This ring keeps a rubber suction cup from slipping off a barbed metal shank. Heights are from the cup's shoulder, on which the ring rests.

- Shank: 6 mm diameter, with a 7.8 mm head below the shoulder.
- Neck: 4 to 4.5 mm high. It is moulded 9 mm outside with a 5.5 mm bore, or 9.5 mm outside with a 6 mm bore. Its rim flares to 10 mm at most.
- Lugs: four on the neck, 0.4 mm proud, centred at 1.5 mm.
- A hexagon, 8.8 mm across corners, stands above the neck. The ring waits round it while the cup goes on.
- Outside: within 15 mm, the smallest cup's lip.
- Pull on the cup: up to 39.6 N.
- Fitted and removed by hand, without glue, many times.
- Indoors, with some oil.
- Needed: 20,000 a year.

A neck can only slip off by swelling over the 7.8 mm head. For the narrow neck that means √(9² − 5.5² + 7.8²) = 10.6 mm outside. A rigid 9.6 mm bore resists this, and still passes the hexagon with 0.4 mm a side. Soft rubber may yet draw through, so the hold at 39.6 N must be tested.

The lugs need something to catch in, so the bore has a groove 1.2 mm wide and 0.3 mm deep. Its flanks slope at 30 degrees to the axis, which lets the rubber ride in and out by hand.

The ring is 3 mm high, which puts the groove at its middle, level with the lugs. Each end has the same lead-in, opening to 10.3 mm to gather the flared rim. The ring therefore goes on either way up.

It is 14.5 mm outside, for grip within the 15 mm limit. Brass tube leaves little to cut away: the ring is turned, grooved and parted off, then nickel plated.

CAD program (build123d, mm):

```python
"""Lock ring."""

from math import radians, tan
from build123d import *

LEAD_IN = 0.3
RING_D, RING_H = 14.5, 3
RING_BORE = 9.6  # passes the hexagon's corners, and keeps a neck on the shank from spreading over the head
RING_RAMP = 30  # degrees from the axis: lead-ins and groove flanks, on which the neck's rim and lugs slide
RING_LEAD_L = 0.6  # gathers the neck's flared rim
RING_LEAD_W = RING_LEAD_L * tan(radians(RING_RAMP))
RING_GROOVE_W, RING_GROOVE_DEPTH = 1.2, 0.3
RING_GROOVE_FLOOR = RING_GROOVE_W - 2 * RING_GROOVE_DEPTH / tan(radians(RING_RAMP))


def half_section(*corners):
    """Sketch in the XZ plane through corners (radius, z) or (radius, z, fillet)."""
    with BuildSketch(Plane.XZ, mode=Mode.PRIVATE) as section:
        with BuildLine():
            Polyline([corner[:2] for corner in corners], close=True)
        make_face()
        for r, z, radius in (corner for corner in corners if len(corner) == 3):
            fillet(section.vertices().sort_by_distance((r, z, 0))[0], radius)
    return section.sketch


land, floor = RING_BORE / 2, RING_BORE / 2 + RING_GROOVE_DEPTH
with BuildPart() as ring:
    with BuildSketch():
        Circle(RING_D / 2)
    extrude(amount=RING_H)
    chamfer(ring.edges().filter_by(GeomType.CIRCLE), LEAD_IN)
    # Bore with a lead-in at each end, so that the ring goes on either way up
    with Locations(-Plane.XY, Plane.XY.offset(RING_H)):
        CounterSinkHole(land, land + RING_LEAD_W, counter_sink_angle=2 * RING_RAMP)
    # Groove for the cup's lugs
    groove = half_section(
        (land, (RING_H - RING_GROOVE_W) / 2), (floor, (RING_H - RING_GROOVE_FLOOR) / 2),
        (floor, (RING_H + RING_GROOVE_FLOOR) / 2), (land, (RING_H + RING_GROOVE_W) / 2))
    revolve(groove, Axis.Z, mode=Mode.SUBTRACT)

result = ring.part
```
